On a roller conveyor, one gearmotor drives two neighbouring rollers through two round belts. Design the driving pulley on its shaft.

Distances are from the gearbox's face. The shaft is 25 mm in diameter with an 8 mm key, and ends at 55 mm. The two belts run at 43 and 59 mm. A 4 mm mounting plate covers the face, and a steel rail crosses at 73 mm, its lower edge 47 mm above the shaft's axis. The pulley slides on below the rail, but lengthwise it must fit between the two.

The belts are 6 mm polyurethane cord, welded endless and fitted stretched. The rollers must turn at the motor's speed, 140 rpm, and their own grooves measure 48 mm across the floor. The gearmotor is rated 42 N m, though the belts slip well before that. The pulley must not creep along the shaft. Sixty a year, in wood dust.

Equal speeds mean equal grooves, so the floors are 48 mm across here too. I turn the pulley from 58 mm 6061 bar; aluminium cuts quickly and the belts load it lightly.

The two grooves are 7.2 mm wide with round floors, 16 mm apart and 5 mm deep, so the 6 mm cord sits freely and can't climb out easily.

The outer belt runs past the end of the shaft, so the body has to reach back over the shaft for its grip. It is 46 mm long, from 21 to 67 mm from the gearbox's face. That puts 34 mm on the shaft and leaves 6 mm to the rail.

The bore has a keyway for the torque. An M6 set screw over the key stops the pulley from creeping. It sits on the gearbox side, 13 mm from the nearer groove's middle, so it never touches a belt. Both ends have a 1 mm chamfer, outside and at the bore.

The model, in CadQuery:

```python
"""Spool. z = 0 lies midway between the belts, 51 mm from the gearbox's face; z runs toward the gearbox."""

import cadquery as cq

LEAD = 1  # lead-in chamfer
KEYS = {18: (6, 2.5, 2.8), 20: (6, 2.5, 2.8), 25: (8, 3, 3.3)}  # DIN 6885 by shaft: width, height over the shaft, depth in the hub
MOTOR_80 = (156, 237)
WORM_50 = dict(offset=50, half=60, width=92, neck=90, bolts=60, screw=8, shaft=25, reach=55, motor=MOTOR_80)
BELT_D, BELT_GAP, GROOVE_W = 6, 16, 7.2
PULLEY_D = 58
PULLEY_PITCH_D = 54
SPOOL_ENDS = (-16, 30)
SPOOL_SCREW = 21


def pair(gap, middle=0):
    return [middle - gap / 2, middle + gap / 2]


def keyway(d, start, end):
    """Keyway to DIN 6885 along z, toward +x."""
    width, _, depth = KEYS[d]
    return (
        cq.Workplane("XY", origin=(0, 0, start))
        .box(d / 2 + depth, width, end - start, centered=(False, True, False))
    )


def belt_grooves():
    floor = (PULLEY_PITCH_D - BELT_D) / 2
    return (
        cq.Workplane("XZ")
        .pushPoints([(floor + 2 * GROOVE_W, z) for z in pair(BELT_GAP)])
        .slot2D(4 * GROOVE_W, GROOVE_W)
        .revolve(360, (0, 0, 0), (0, 1, 0))
    )


start, end = SPOOL_ENDS
screw_hole = cq.Workplane("YZ", origin=(0, 0, SPOOL_SCREW)).circle(6 / 2).extrude(PULLEY_D)

spool = (
    cq.Workplane("XY", origin=(0, 0, start))
    .circle(PULLEY_D / 2)
    .circle(WORM_50["shaft"] / 2)
    .extrude(end - start)
    .edges("%CIRCLE")
    .chamfer(LEAD)
    .cut(belt_grooves())
    .cut(keyway(WORM_50["shaft"], start, end))
    .cut(screw_hole)
)

result = spool
```
